A central pinion drives three of these gears at half its speed, and each turns a crankshaft in a robot reducer.

The pinion has 18 teeth of module 1.25, 20° pressure angle and a profile shift of +0.3. It stands 33.75 mm from the gear's centre. On the far side, fixed pins come within 24.25 mm of that centre. The teeth must never touch them.

The crankshaft carries an external spline of module 0.7 and 20° pressure angle with 36 places, Ø26.6 over the tips, Ø23.45 at the roots and 5 long, with a slot in place of one tooth at 90° from the crank's throw. The gear must go on in that one position only. A hardened washer runs against each face, and there are 6 mm between the washers.

Each mesh carries 471 N at worst. Play here shows up at the robot's output, so keep it small. Yearly need: 6,000.

Half speed from 18 teeth means 36, and at module 1.25 these give exactly the 33.75 centre distance. A shift of -0.3 balances the pinion's +0.3. It also brings the tip circle down to Ø46.75, which leaves 0.9 to the fixed pins; unshifted teeth would leave 0.5.

The gear is turned from 16MnCr5 bar, broached, hobbed and carburised. The teeth are thinned by only 0.04 to keep play small. Their tips are chamfered at both ends, so that the pinion slides into mesh.

The broached bore has 35 spaces and one blocked place, at 90°. The block enters the shaft's slot and stops the gear from going on a tooth out. The hobbing arbor locates on the same block, so teeth and crank keep a fixed relation.

The gear is 6 wide, and both faces are ground after hardening for the washers.

CAD program (CadQuery, mm):

```python
"""Planet gear."""

from math import acos, cos, degrees, pi, radians, sin, tan
import cadquery as cq

EDGE = 0.5
MODULE = 1.25
PLANET_TEETH = 36
SHIFT = 0.3
BACKLASH = 0.04
PRESSURE_ANGLE = 20
PLANET_D = MODULE * (PLANET_TEETH + 2 - 2 * SHIFT)
PLANET_W = 6
KEY_MODULE = 0.7
KEY_TEETH = 36
KEY_BORE_D = 23.9
KEY_ROOT_D = 27
TIMING_ANGLE = 90


def polar(r, angle):
    return r * cos(radians(angle)), r * sin(radians(angle))


def section(*points):
    """Half of a round piece's section, from (radius, z) corners."""
    return cq.Workplane("XZ").polyline(points).close()


def tip_lead(d, z, side):
    """The section that chamfers the tips of teeth of diameter d at their end z, so that they slide into mesh."""
    return section((d / 2 - EDGE, z), (d / 2 + EDGE, z), (d / 2 + EDGE, z - side * 2 * EDGE))


def flank(module, teeth, shift, thinned, d0, d1, steps):
    """(radius, half the tooth's angle) along an involute flank, from diameter d0 to d1."""
    alpha = radians(PRESSURE_ANGLE)
    base = module * teeth / 2 * cos(alpha)
    half = (pi / 2 + 2 * shift * tan(alpha) - thinned / module) / teeth + tan(alpha) - alpha
    radii = [(d0 + (d1 - d0) * k / steps) / 2 for k in range(steps + 1)]
    rolls = [acos(min(1, base / r)) for r in radii]
    return [(r, degrees(half - tan(roll) + roll)) for r, roll in zip(radii, rolls)]


def root_d(module, teeth, shift):
    return module * (teeth - 2.5 + 2 * shift)


def tooth_places(teeth, without=None):
    """The angle of each tooth, from +X, less the one at the angle without."""
    return [360 * k / teeth for k in range(teeth) if 360 * k / teeth != without]


def toothed(module, teeth, shift, thinned, tip, z, root=None, without=None):
    """An involute outline at height z, with a tooth on +X."""
    root = root or root_d(module, teeth, shift)
    side, places = flank(module, teeth, shift, thinned, root, tip, 5), tooth_places(teeth, without)
    outline = cq.Workplane("XY", origin=(0, 0, z))
    for at, following in zip(places, [*places[1:], 360]):
        rising = [polar(r, at - a) for r, a in side]
        falling = [polar(r, at + a) for r, a in reversed(side)]
        outline = (
            outline.spline(rising)
            .threePointArc(polar(tip / 2, at), falling[0])
            .spline(falling)
            .threePointArc(polar(root / 2, (at + following) / 2), polar(root / 2, following - side[0][1]))
        )
    return outline.close()


planet = toothed(MODULE, PLANET_TEETH, -SHIFT, BACKLASH, PLANET_D, -PLANET_W / 2).extrude(PLANET_W)
for side in (1, -1):
    planet = planet.cut(tip_lead(PLANET_D, side * PLANET_W / 2, side).revolve(360, (0, 0, 0), (0, 1, 0)))
planet = planet.cut(
    toothed(KEY_MODULE, KEY_TEETH, 0, 0, KEY_ROOT_D, -PLANET_W / 2, KEY_BORE_D, TIMING_ANGLE).extrude(PLANET_W)
)

result = planet
```
